Inside a small gearmotor, one reduction gear has to idle on the output shaft, turning 530 rpm faster than the shaft does. Datum: the case's joint plane on that axis, z outboard.

The acetal shaft's journal is tapered, 5.4 across at z = −10 and growing 0.6 degrees a side to the output gear's face at z = 5.4. A fixed case boss, 7.65 across, ends at z = −0.55. The shaft goes in last, so the gear must stay centred without it.

The driver is acetal: 9 teeth, module 0.5, shift +0.5, z = −2.75 to 2.95, axis 11.15 away. The driven wheel is acetal: 28 teeth, shift −0.1, z = 3.1 to 5, same axis. A crown gear's teeth reach up to z = −1.7 there, and the case's nearest bosses stand 9.7 from the shaft axis. Stall torque is 0.04 N m, in grease. Make it for 40,000 a year.

Both mating gears and the shaft are acetal, so this one is nylon, PA6, to avoid like running on like. It is injection moulded in one piece.

Forty-five teeth per pair suit the 11.15 axis distance with a little closeness for play: 36 on the wheel, 17 on the pinion. The wheel is 18.6 across and clears those bosses by 0.4. It spans z = −1 to 1.2, 0.7 above the crown's teeth. The pinion runs on to 5.25, 0.15 short of the output gear.

The bore copies the journal's taper with 0.12 play, from 5.71 to 5.84, so it bears along its length instead of on one edge. The wall from bore to pinion root is still 0.65.

For assembly, a recess 8.05 across and 0.6 deep drops over the case boss. It holds the gear within 0.2 of centre until the shaft arrives, and lead-ins at both mouths guide the parts together.

The model, in CadQuery:

```python
"""Second gear."""

import math
import cadquery as cq

BORE_DRAFT = 0.6
CASE_T = 18.8
SHAFT_D = 5.4
GEAR_PLAY = 0.12
LEAD_IN = 0.3  # at the mouth of each bore
SHAFT_BOSS, COLLAR_H = 7.65, 0.6
MODULE, PRESSURE_ANGLE = 0.5, 20
TOOTH = (1, 1.45, 0.16)  # addendum, dedendum and thinning for backlash, in modules
FAST_TEETH = ((0.85, 1.5, 0.05), (1.1, 1.45, 0.27))  # pinion and wheel of the first spur stage: long teeth, with the backlash taken off the wheel
STAGES = ((9, 36, 0.5), (17, 28, 0.1), (14, 31, 0.2))  # pinion, wheel and profile shift
SECOND_Z = (-1, 1.2, 5.25)  # wheel from, pinion from, end
IDLER_PILOT, IDLER_PILOT_PLAY = 0.6, 0.4  # a recess over the case's boss centres the second gear until the shaft is in


def slope(length, angle):
    return length * math.tan(math.radians(angle))


def polar(radius, angle):
    return radius * math.cos(angle), radius * math.sin(angle)


def half_tooth(radius, teeth, module, shift, thinning):
    """Half the angle that an involute tooth takes up at that radius."""
    pressure = math.radians(PRESSURE_ANGLE)
    at = math.acos(min(module * teeth / 2 * math.cos(pressure) / radius, 1))
    return (math.pi / 2 + 2 * shift * math.tan(pressure) - thinning) / teeth + math.tan(pressure) - pressure - math.tan(at) + at


def gear_outline(z, teeth, module, shift, gap_at, form=TOOTH):
    """An involute wheel's outline at that height, with a gap at the angle given."""
    pitch, (addendum, dedendum, thinning) = module * teeth / 2, form
    root, tip = pitch - module * (dedendum - shift), pitch + module * (addendum + shift)
    foot = max(pitch * math.cos(math.radians(PRESSURE_ANGLE)), root + 0.1 * module)
    flank = [(r, half_tooth(r, teeth, module, shift, thinning)) for r in (foot, (2 * foot + tip) / 3, tip)]
    step = 2 * math.pi / teeth
    start = math.radians(gap_at) + step / 2
    outline = cq.Workplane("XY").workplane(offset=z)
    for k in range(teeth):
        a = start + k * step
        rise, fall = ([polar(r, a + way * half) for r, half in flank] for way in (-1, 1))
        outline = outline.lineTo(*rise[0]) if k else outline.moveTo(*rise[0])
        outline = (
            outline.threePointArc(rise[1], rise[2])
            .lineTo(*fall[2])
            .threePointArc(fall[1], fall[0])
            .lineTo(*polar(root, a + flank[0][1]))
            .lineTo(*polar(root, a + step - flank[0][1]))
        )
    return outline.close()


def journal(z):
    """Radius of the output shaft's long journal, which is drafted from the gear to the inboard end."""
    return SHAFT_D / 2 + slope(z + CASE_T / 2 + COLLAR_H, BORE_DRAFT)


(low, step, top), pilot = SECOND_Z, (SHAFT_BOSS + IDLER_PILOT_PLAY) / 2
narrow, wide = (journal(z) + GEAR_PLAY / 2 for z in (low, top))
wheel = gear_outline(low, STAGES[0][1], MODULE, -STAGES[0][2], 180, FAST_TEETH[1]).extrude(step - low)
pinion = gear_outline(step, STAGES[1][0], MODULE, STAGES[1][2], 180).extrude(top - step)

result = (
    wheel.union(pinion)
    .cut(cq.Solid.makeCone(narrow, wide, top - low, pnt=cq.Vector(0, 0, low)))  # the bore has the journal's taper, and bears along its length
    .cut(cq.Solid.makeCone(pilot + LEAD_IN, pilot, IDLER_PILOT, pnt=cq.Vector(0, 0, low)))
    .faces(">Z")
    .edges("%CIRCLE")
    .filter(lambda edge: edge.IsClosed())
    .chamfer(LEAD_IN)
)
```
